Back plate of a robot gripper's gear case. It joins the case to the wrist, so everything the gripper lifts hangs on it: about 5 Nm of bending and 6 Nm of twist.

Positions in mm from the wrist's roll axis, y up:
- Case, in front: 50 wide, flat top at y 27, round below with a radius of 25 about (0, −42). M3 threads at (±20.5, 22.5) and (±20.5, −21).
- Wrist spindle, behind: a 32 flange with four M3 threads on a 24 circle, at 45 degrees.
- Gearmotor, behind, at (0, −42): a pilot of 11 diameter and 2 high, and four M2.5 threads on a 17 circle, at 45 degrees.
- Two gears of 44 diameter, about both axes, turn 2 in front of the plate.

Grease inside, weather outside. One per robot, ten robots a year.

Spindle and motor both sit behind this plate, so their screws have to go in from the gear side. The gears run only 2 mm away, and an M3 cap head, 3 mm high, would foul them. All eight of those screws are therefore countersunk.

That sets the thickness. An M3 countersink is about 1.7 mm deep, and 4 mm of plate leaves more than half under the head. It also makes a stiff bridge between the spindle's flange and the case.

The outline copies the case: 50 mm wide, square on top and round about the motor. It is a flat piece, so a laser cuts it from 6061, and the countersinks are made in a jig.

The hole for the motor's pilot is reamed to 11 mm, because the distance between the two gears hangs on it. The four screws into the case come from outside and pass through plain 3.4 mm holes, whose play of 0.2 mm also enters that distance. So the plate is pushed down, its motor's gear away from the other, before they are tightened: that adds 0.15 mm of backlash, where a plate that sat 0.2 mm high would take as much away. Edges are tumbled, since hands touch them. The plate has no gasket, so a film of sealant goes on the case's rim, and under the spindle's flange and the motor, to keep the grease in and the rain out.

The model, in CadQuery:

```python
"""Gripper cover. y up, z toward the fingers."""

import cadquery as cq

SMALL_MOTOR_PCD = 17
SMALL_PILOT = 11
ROLL_PCD = 24
GRIP_W = 50
GRIP_TOP = 27
GRIP_MOTOR = -42
GRIP_COVER_T = 4
GRIP_SCREWS = [(y, z) for y in (-20.5, 20.5) for z in (22.5, GRIP_MOTOR / 2)]
CLEARANCE = {2.5: 2.9, 3: 3.4, 4: 4.5, 5: 5.5, 6: 6.6, 8: 9}


def sunk(wp, m):
    """Clearance holes, countersunk for ISO 10642."""
    return wp.cskHole(CLEARANCE[m], 2.24 * m, 90)


def case_outline():
    """Square on top, and round about the motor."""
    return (
        cq.Workplane("XY")
        .moveTo(-GRIP_W / 2, GRIP_TOP)
        .lineTo(-GRIP_W / 2, GRIP_MOTOR)
        .threePointArc((0, GRIP_MOTOR - GRIP_W / 2), (GRIP_W / 2, GRIP_MOTOR))
        .lineTo(GRIP_W / 2, GRIP_TOP)
        .close()
    )


t = GRIP_COVER_T
part = (
    case_outline()
    .extrude(t)
    .faces(">Z")
    .workplane(origin=(0, 0, t))
    .pushPoints(GRIP_SCREWS)
    .hole(CLEARANCE[3])
)
part = sunk(part.polarArray(ROLL_PCD / 2, 45, 360, 4), 3)
part = part.center(0, GRIP_MOTOR).hole(SMALL_PILOT)
part = sunk(part.polarArray(SMALL_MOTOR_PCD / 2, 45, 360, 4), 2.5)

result = part
```
